A satellite antenna with a built-in compass must sit level on the back of a drone, where the hull slopes. It weighs 45 g and has a flat base 48 mm across. Its 3 mm cable leaves the base 8 mm to the right of the centre and enters the hull straight below, through a 6 mm hole.

Under the antenna the spine rises by about 0.135 mm for each millimetre forward, and it falls away by 0.9 mm at 16 mm to either side. Design the piece between antenna and hull. The base must not touch the spine anywhere, and nothing magnetic may come near the compass. Expect sun, rain and 40 m/s of wind. We need 200 a year.

The piece is a wedge with a level top and an underside shaped to the hull, and it is glued to both. Printing in ASA gives that curved face without a tool, stands the weather and leaves the compass alone.

A round foot of 32 mm is enough for 45 g. Its height is set by the front rim of the antenna's base. There, 24 mm ahead of the centre, the spine has risen by 24 x 0.135 = 3.2 mm. With about 5.6 mm at the centre the rim still clears the hull by over 2 mm, and the foot's own front edge stays more than 3 mm thick.

A 6 mm hole at 8 mm to the right continues the one in the hull, so the cable stays out of the rain. The foot prints upside down on its flat top, which comes out true for the antenna, and is then painted.

The model, in CadQuery:

```python
"""Puck foot. Levels the satellite antenna on the spine.

Drawn in its place on the drone: x runs to the right, y forward and z up. The middle of its top, under the antenna's centre, is at (0, 563, 497).
"""

import math
import cadquery as cq

BOND = 0.1  # glue line; 1.5 times this is left between foot and hull
DRAFT = 0.03  # at crown and keel, and on the tail's end
NOSE, TAIL, TAIL_R = 1818, 52, 12
BODY = [(NOSE, 0, 351, 351, 351), (1795, 35, 320, 383, 350), (1735, 68, 291, 414, 348), (1600, 112, 255, 473, 346), (1400, 151, 224, 526, 349),
        (1150, 169, 214, 547, 355), (900, 166, 225, 534, 360), (650, 146, 247, 503, 362), (450, 119, 261, 476, 360), (250, 93, 271, 449, 358), (TAIL, 70, 280, 428, 355)]
FULL_TOP, FULL_BELLY, FULL_TAIL, SQUARE_FROM = 2.3, 2.9, 3.5, 480  # 2 is an ellipse, more is squarer
PUCK_Y = 563
PUCK_Z = 497
PUCK_LEAD_X = 8


def spline(rows):
    """A fair curve through rows of numbers, as a function of their first column."""
    s, n = [r[0] for r in rows], len(rows)
    h, bends = [b - a for a, b in zip(s, s[1:])], []
    for v in list(zip(*rows))[1:]:
        c, m = [0.0] * n, [0.0] * n
        for i in range(1, n - 1):
            pivot = 2 * (h[i - 1] + h[i]) - h[i - 1] * c[i - 1]
            c[i], m[i] = h[i] / pivot, (6 * ((v[i + 1] - v[i]) / h[i] - (v[i] - v[i - 1]) / h[i - 1]) - h[i - 1] * m[i - 1]) / pivot
        for i in range(n - 2, 0, -1):
            m[i] -= c[i] * m[i + 1]
        bends.append((v, m))

    def at(t):
        i = min(max(sum(k <= t for k in s) - 1, 0), n - 2)
        b = (t - s[i]) / h[i]
        return [(1 - b) * v[i] + b * v[i + 1] + (((1 - b) ** 3 - 1 + b) * m[i] + (b ** 3 - b) * m[i + 1]) * h[i] ** 2 / 6 for v, m in bends]
    return at


def steps(a, b, count):
    return [a + (b - a) * i / (count - 1) for i in range(count)]


def inside(sizes, t, inset, inward):
    """The sizes of the section at t, each moved inward by a wall that is measured square to the surface."""
    return [v + way * inset * math.hypot(1, (b - a) / 0.02) for v, a, b, way in zip(sizes(t), sizes(t - 0.01), sizes(t + 0.01), inward)]


body_curve = spline([(math.sqrt(NOSE - y), *sizes) for y, *sizes in BODY])


def body_sizes(y, inset=0.0):
    """Half width, belly, crown, widest line and fullness at y."""
    half, low, high, mid = inside(lambda t: body_curve(math.sqrt(NOSE - t)), y, inset, (-1, 1, -1, 0))
    r, ahead = max(TAIL_R - inset, 0), max(TAIL + TAIL_R - y, 0)
    shoulder = r - math.sqrt(max(r * r - ahead * ahead, 0))
    square = (max(SQUARE_FROM - y, 0) / (SQUARE_FROM - TAIL)) ** 2
    return half - shoulder, low + shoulder, high - shoulder, mid, *(n + (FULL_TAIL - n) * square for n in (FULL_TOP, FULL_BELLY))


def hull_z(x, y, way, inset=0.0):
    """The height of the body's back (way 1) or belly over a place."""
    half, low, high, mid, top, belly = body_sizes(y, inset)
    n, reach = (top, high - mid) if way > 0 else (belly, mid - low)
    return mid + way * (reach - DRAFT * x) * (1 - (x / half) ** n) ** (1 / n)


half, ends = 16, []
rear, front = PUCK_Y - half - 1, PUCK_Y + half + 1
for y in (rear, front):
    back = [(x, hull_z(abs(x), y, 1, -1.5 * BOND)) for x in steps(-half - 1, half + 1, 5)]
    ends.append([*back, (half + 1, PUCK_Z), (-half - 1, PUCK_Z)])

top = cq.Workplane("XY", origin=(0, PUCK_Y, PUCK_Z))
result = (
    cq.Workplane("XZ", origin=(0, rear, 0))
    .polyline(ends[0]).close()
    .workplane(offset=rear - front)
    .polyline(ends[1]).close()
    .loft(ruled=True)
    .intersect(top.circle(half).extrude(-20))
    .cut(top.center(PUCK_LEAD_X, 0).circle(6 / 2).extrude(-20))
)
```
